Right flank of an engine hood. Measure x forward from the wall behind it, y from the machine's centreline, z up from the ledge it stands on (mm).
- Wall: M8 threads at y 330, z 72 and 412.
- Top panel, outer face at z 497: M6 screws at y 258, x 35 and 435; the front panel's top adds one at x 485.
- Front panel slopes from x 825, z 57 to x 518, z 497: M6 screws at y 284, z 112 and 412. Both panels come off from outside.
- A louvre panel covers the air outlet, which needs 0.08 m². Its M6 screws: (425, 57), (685, 57), (570, 232), (422, 441), (158, 441), (296, 232).
- Hoses leave at x 35 to 155, up to z 280. The flank must lift off with them connected.
- Lift links pass at y 416.
- 40 a year.

Every neighbour meets this flank at a different angle, so I fold the landings out of the same 3 mm DC01 sheet instead of welding brackets on.

The skin stands at y 305 and leans in at 45° near the top. From there a 34 mm flange runs under the top panel, and another under the sloping front. Both hold clinch nuts in 8.7 mm holes, because the panels are screwed from outside and the backs can't be reached. At the rear a 40 mm flange turns outward to the wall's screws, which a hex key can then reach from outside. It ends at y 345, well clear of the links.

The outlet is a parallelogram that follows the slope of the front. It gives about 0.09 m² and leaves a rim for the louvre's six nuts. For the hoses there is a notch 130 mm wide and 292 mm high. It is open at the bottom, so the flank lifts straight off over them.

The model, in build123d:

```python
"""Right hood side, in the machine's coordinates: the wall's face lies at x = -150, the ledge at z = 588, and the right side at negative y."""

from functools import cache
from math import radians, tan
from build123d import *

X, Y, Z = Vector(1, 0, 0), Vector(0, 1, 0), Vector(0, 0, 1)
CLEAR = {3: 3.4, 4: 4.5, 5: 5.5, 6: 6.6, 8: 9, 10: 11, 12: 13.5, 16: 17.5}  # clearance holes by thread
CLINCH = {5: (6.4, 8.7, 2), 6: (8.7, 11, 4)}  # self-clinching nuts: hole, body and height
LEDGE_Z = 588
WALL_X = -150
HOOD_Y = 305
HOOD_T = 3
HOOD_TOP = 1085
HOOD_EDGE = 30
HOOD_FRONT = 675
HOOD_KNEE = 645
HOOD_BROW = 368
HOOD_SCREW_Y, HOOD_SCREW_Z, LEDGE_SCREW_Y = 330, (660, 1000), 284
HOOD_FLANGE = 34
HOOD_TOP_SCREW_X = (-115, 285, 335)
HOOD_TOP_SCREW_Y = 258
HOOD_SLOPE_SCREW_Z = (700, 1000)
VENT = [(262, 632), (570, 632), (285, 1042), (-25, 1042)]
HOSE_NOTCH_X, HOSE_NOTCH = -55, (130, 584, 25)  # open below, so that the hood lifts off over the hoses
VENT_SCREWS = [(275, 645), (535, 645), (420, 820), (272, 1029), (8, 1029), (146, 820)]


def at(x=0, y=0, z=0, way=Z, across=None):
    """A place whose z axis points along way."""
    way = Vector(way).normalized()
    return Plane((x, y, z), across or (Y if abs(way.X) > 0.99 else (X - way * way.X)), way).location


def drill(d, reach, *places):
    """Holes in the open part, reaching that far both ways from each place."""
    with Locations(*places):
        Cylinder(d / 2, 2 * reach, mode=Mode.SUBTRACT)


def folded(t, r, inward, *facets):
    """Folded sheet from the facets of one skin; the metal lies inward of the first.

    Each further facet is a flange, bent with inner radius r from the first facet that shares an edge with it.
    Other shared edges stay open as corner seams."""
    facets = [[Vector(p) for p in facet] for facet in facets]
    edges = [list(zip(f, f[1:] + f[:1])) for f in facets]
    normals = [Face(Wire.make_polygon(f)).normal_at() for f in facets]
    into = lambda i, k: normals[i].cross(edges[i][k][1] - edges[i][k][0]).normalized()
    metal = [normals[0] if normals[0].dot(Vector(inward)) > 0 else -normals[0]]
    setback, bends = [[0] * len(f) for f in facets], []
    for j in range(1, len(facets)):
        shared = [(i, k, m) for i in range(j) for k, (a, b) in enumerate(edges[i]) for m, (c, d) in enumerate(edges[j])
                  if min((a - c).length + (b - d).length, (a - d).length + (b - c).length) < 0.01]
        for n, (i, k, m) in enumerate(shared):
            half = tan(radians((-into(i, k)).get_angle(into(j, m))) / 2)
            outside = into(j, m).dot(metal[i]) > 0
            setback[i][k] = setback[j][m] = (t * half + 0.1) if n else (r + t * outside) * half
            if n == 0:
                metal.append(into(j, m).cross(metal[i].cross(-into(i, k))))
                bends.append((i, k, j, m, outside))
    flats = []
    for i, facet in enumerate(facets):
        flats.append([])
        for k, point in enumerate(facet):
            u, v, su, sv = into(i, k - 1), into(i, k), setback[i][k - 1], setback[i][k]
            c = u.dot(v)
            flats[i].append(point + (u * (su - sv * c) + v * (sv - su * c)) / (1 - c * c) if su or sv else point)
    solids = [Solid.extrude(Face(Wire.make_polygon(flat)), way * t) for flat, way in zip(flats, metal)]
    folds = {(i, k) for bend in bends for i, k in (bend[:2], bend[2:4])}
    for i, k, j, m, outside in bends:
        start, along = flats[i][k], (edges[i][k][1] - edges[i][k][0]).normalized()
        spans = []
        for f, e in ((i, k), (j, m)):
            a, b = flats[f][e], flats[f][(e + 1) % len(flats[f])]
            relief = [(b - a).normalized() * t * ((f, (e + step) % len(flats[f])) in folds) for step in (-1, 1)]
            spans.append(sorted((p - start).dot(along) for p in (a + relief[0], b - relief[1])))
        low, high = max(s[0] for s in spans), min(s[1] for s in spans)
        a, b = start + along * low, start + along * high
        section = Face(Wire.make_polygon([a, b, b + metal[i] * t, a + metal[i] * t]))
        hinge = Axis(a + metal[i] * (r + t if outside else -r), (-into(i, k)).cross(into(j, m)))
        solids.append(Solid.revolve(section, (-into(i, k)).get_angle(into(j, m)), hinge))
    add(solids[0].fuse(*solids[1:]).clean())


def at_y(y, points):
    return [(p[0], y, p[1]) for p in points]


def on_slope(z):
    """x of the hood's sloping front at height z."""
    return HOOD_FRONT - (z - HOOD_KNEE) * (HOOD_FRONT - HOOD_BROW) / (HOOD_TOP - HOOD_KNEE)


SLOPE_WAY = Vector(HOOD_TOP - HOOD_KNEE, 0, HOOD_FRONT - HOOD_BROW).normalized()


def panel_screws(side):
    """On the hood's skin: two of the top panel, then three of the front."""
    return [*[at(x, side * HOOD_TOP_SCREW_Y, HOOD_TOP) for x in HOOD_TOP_SCREW_X], *[at(on_slope(z), side * LEDGE_SCREW_Y, z, SLOPE_WAY) for z in HOOD_SLOPE_SCREW_Z]]


def vent_outline(inset, mode=Mode.ADD):
    """The louvre panel's parallelogram, made smaller by inset."""
    add(Face(Face(Wire.make_polygon(VENT)).outer_wire().offset_2d(-inset, Kind.INTERSECTION)), mode=mode)


@cache
def make_left_hood_side():
    """Its flanges lie under the top panel and the front."""
    rear, eave, top, foot = WALL_X + HOOD_T, HOOD_TOP - HOOD_EDGE, HOOD_TOP - HOOD_T, HOOD_KNEE + 1
    ridge = HOOD_Y - HOOD_EDGE + HOOD_T
    under = lambda z: (on_slope(z) - HOOD_T / SLOPE_WAY.X, z)
    with BuildPart() as side:
        folded(HOOD_T, 4, -Y,
               at_y(HOOD_Y, [(rear, LEDGE_Z), (under(foot)[0], LEDGE_Z), under(foot), under(eave), (rear, eave)]),
               at_y(HOOD_Y, [(rear, eave), under(eave)]) + at_y(ridge, [under(top), (rear, top)]),
               at_y(ridge, [(rear, top), under(top)]) + at_y(ridge - HOOD_FLANGE, [(HOOD_BROW - 12, top), (rear, top)]),
               at_y(HOOD_Y, [under(foot), under(eave)]) + at_y(HOOD_Y - HOOD_FLANGE, [under(eave - 10), under(foot + 10)]),
               [(rear, y, z) for y, z in ((HOOD_Y, LEDGE_Z), (HOOD_Y, eave), (HOOD_SCREW_Y + 15, eave - 15), (HOOD_SCREW_Y + 15, LEDGE_Z + 15))])
        drill(CLINCH[6][0], 2 * HOOD_T + 1, *panel_screws(1))
        with BuildSketch(Plane.XZ.offset(-HOOD_Y)):
            vent_outline(24)
            with Locations((HOSE_NOTCH_X, LEDGE_Z)):
                RectangleRounded(*HOSE_NOTCH)
            with Locations(*VENT_SCREWS):
                Circle(CLINCH[6][0] / 2)
        extrude(amount=HOOD_T, mode=Mode.SUBTRACT)
        drill(CLEAR[8], HOOD_T + 1, *[at(WALL_X, HOOD_SCREW_Y, z, X) for z in HOOD_SCREW_Z])
    return side.part


left = make_left_hood_side()

with BuildPart() as right:
    add(mirror(left, about=Plane.XZ, mode=Mode.PRIVATE))

result = right.part
```
